This plate joins a robot's panel gripper to the spacer on its tool flange. From the tool axis, seen from above, with angles from x:

- Spacer, above: 110 mm across, spigot 60 mm wide and 6 long, six M10 threads on an 86 circle from 0°, an 8 mm dowel on that circle at 30°.
- Rotary feed-through, above: three M6 threads on a 160 circle from 90°.
- Junction box, above: M6 threads at x −116, y ±50.
- Two rails, below: 100 mm wide along y at x ±175, M8 threads at y −90, 0 and 90.

What hangs below, panel included, weighs 50 kg and pulls with three times its weight in a hard stop. 400 a year.

Everything bolts to two parallel faces, so a flat plate is enough, and light alloy keeps the payload for the panel. I laser-cut it from 15 mm 6061-T6 and drill it in a jig.

At 450 mm it covers both rails to their outer edges, and 240 mm leaves 30 mm beyond the end screws. In a hard stop each rail pulls with 750 N, 120 mm outside the spacer: 90 Nm over 240·15²/6 = 9,000 mm³, or 10 MPa. The thickness also leaves room for a bored pilot of 60 mm, 8 deep, over a 52 mm hole. The pilot centres the plate on the spigot with 2 mm to spare below it, and the reamed dowel hole sets its angle, so a changed gripper comes back in place.

Plain clearance holes take all screws. The corners have 12 mm radii and both rims a 0.5 mm chamfer. It is anodised.

The model, in FreeCAD:

```python
"""Adapter plate."""

import math
import FreeCAD as App
import Part
from FreeCAD import Vector

CLEAR = {6: 6.6, 8: 9, 10: 11}
LEAD_IN = 0.8  # chamfer at the mouth of every seat
PLATE_BREAK = 0.5
MIDDLE = (0, 0)


def polar(radius, angle, at=MIDDLE):
    return at[0] + radius * math.cos(math.radians(angle)), at[1] + radius * math.sin(math.radians(angle))


def ring(d, count, start=0, at=MIDDLE):
    return [polar(d / 2, start + 360 * k / count, at) for k in range(count)]


def grid(us, vs, at=MIDDLE):
    return [(at[0] + u, at[1] + v) for u in us for v in vs]


SPACER_PILOT = 60
SPACER_SCREWS = ring(86, 6)
ADAPTER_DOWEL, ADAPTER_DOWEL_AT = (8, 20), polar(43, 30)
SWIVEL_SCREWS = ring(160, 3, 90)
ADAPTER, ADAPTER_CORNER = (450, 240, 15), 12
RAIL_X = 175
ADAPTER_ROWS = [-90, 0, 90]
ADAPTER_SCREWS = grid([-RAIL_X, RAIL_X], ADAPTER_ROWS)
JUNCTION_AT = (-128, 0)
JUNCTION_SCREWS = grid([12], [-50, 50], JUNCTION_AT)


def through_hole(at, d):
    return Part.makeCylinder(d / 2, ADAPTER[2] + 2, Vector(*at, -1))


def plate_rims(plate):
    return [edge for edge in plate.Edges if edge.BoundBox.ZLength < 0.01]


def pilot_cutter(d, floor, top):
    """The pilot bore with its lead-in, carried 1 mm past the top."""
    r = d / 2
    profile = Part.makePolygon([
        Vector(0, 0, floor),
        Vector(r, 0, floor),
        Vector(r, 0, top - LEAD_IN),
        Vector(r + LEAD_IN + 1, 0, top + 1),
        Vector(0, 0, top + 1),
        Vector(0, 0, floor),
    ])
    return Part.Face(profile).revolve(Vector(0, 0, 0), Vector(0, 0, 1), 360)


length, width, thickness = ADAPTER
plate = Part.makeBox(length, width, thickness, Vector(-length / 2, -width / 2, 0))
plate = plate.makeFillet(ADAPTER_CORNER, [edge for edge in plate.Edges if edge.BoundBox.ZLength > thickness / 2])
plate = plate.makeChamfer(PLATE_BREAK, plate_rims(plate))

# spacer pilot
plate = plate.cut(through_hole(MIDDLE, 52))
plate = plate.cut(pilot_cutter(SPACER_PILOT, thickness - 8, thickness))

holes = [through_hole(ADAPTER_DOWEL_AT, ADAPTER_DOWEL[0])]  # dowel hole
for points, size in (
    (SPACER_SCREWS, 10),  # spacer screw holes
    (SWIVEL_SCREWS, 6),  # feed-through holes
    (ADAPTER_SCREWS, 8),  # rail screw holes
    (JUNCTION_SCREWS, 6),  # junction box holes
):
    holes += [through_hole(at, CLEAR[size]) for at in points]

result = plate.cut(holes)
Part.show(result)
```
